This piece closes the cold end of a helium cylinder and passes up to 4 W from a cryopump's cold panels into the gas at 20 K. Measured down from the inside of the closed end, the displacer's tip moves between 1.5 and 26.5 mm, and the cylinder's steel tube, 27 mm outside, begins at 32 mm; its 25 mm bore is honed after joining. On top sits a copper carrier with a flat 48 mm across, clamped over indium foil by four M4 screws on a 39 mm circle; its skirt, 56 mm inside, hangs round the piece. A temperature diode with a 6 mm long M3 stud screws in from below, midway between two screws. Helium reaches 22 bar, with a factor of 2 on yield, and high vacuum surrounds the outside. Yearly need: 300.

Heat must cross from a flat joint to moving gas with almost no temperature drop, so the piece is oxygen-free copper, turned from bar in one piece and furnace-brazed to the tube.

The sleeve is 40 mm long: 8 mm laps the tube and 32 mm is bare copper, more than the 26.5 mm that the displacer uncovers. Taking 1,000 W/m K, 4 W along it costs at most 4 x 0.032 / (1,000 x 305 mm²) = 0.4 K. Its bore is 25.2 mm, so the hone that finishes the 25 mm tube runs out without touching soft copper.

Brazing anneals the copper to a yield of about 50 MPa. Round the socket 2.45 mm of copper is left, which alone would see 2.2 x 13.55 / 2.45 = 12 MPa.

The 48 mm head matches the carrier's flat. It is 12 mm thick, which gives the M4 screws deep threads in soft metal. A 1.5 mm side hole vents the space above the diode's stud, which would otherwise leak trapped gas into the vacuum.

The part in CadQuery (millimetres):

```python
"""Second station."""

import cadquery as cq

SLIP = 0.1  # play of spigots and of brazed and welded sockets
BORE_2 = 25
CYL_WALL = 1
TUBE_IN = 8
STATION_T = 12
HONE_RELIEF = 0.2
STATION_2_D, SLEEVE_2_D, SLEEVE_2_L, STATION_2_PCD, PANEL_SCREWS = 48, 32, 40, 39, 4
SENSOR_VENT, SENSOR_VENT_AT = 1.5, 9

station = (
    cq.Workplane("XY")
    .circle(STATION_2_D / 2)
    .extrude(STATION_T)
    .union(cq.Workplane("XY").circle(SLEEVE_2_D / 2).extrude(-SLEEVE_2_L))
    .faces("<Z")
    .workplane()
    .cboreHole(
        BORE_2 + HONE_RELIEF,
        BORE_2 + 2 * CYL_WALL + SLIP,
        TUBE_IN,
        depth=SLEEVE_2_L,
    )
    .faces(">Z")
    .workplane()
    .polarArray(STATION_2_PCD / 2, 45, 360, PANEL_SCREWS)
    .hole(4)
)

# for the sensor, vented
station = (
    station.faces(">Z")
    .workplane()
    .pushPoints([(-STATION_2_PCD / 2, 0)])
    .hole(3)
)
vent = (
    cq.Workplane("YZ", origin=(-STATION_2_PCD / 2, 0, SENSOR_VENT_AT))
    .circle(SENSOR_VENT / 2)
    .extrude(-STATION_2_D)
)

result = station.cut(vent)
```
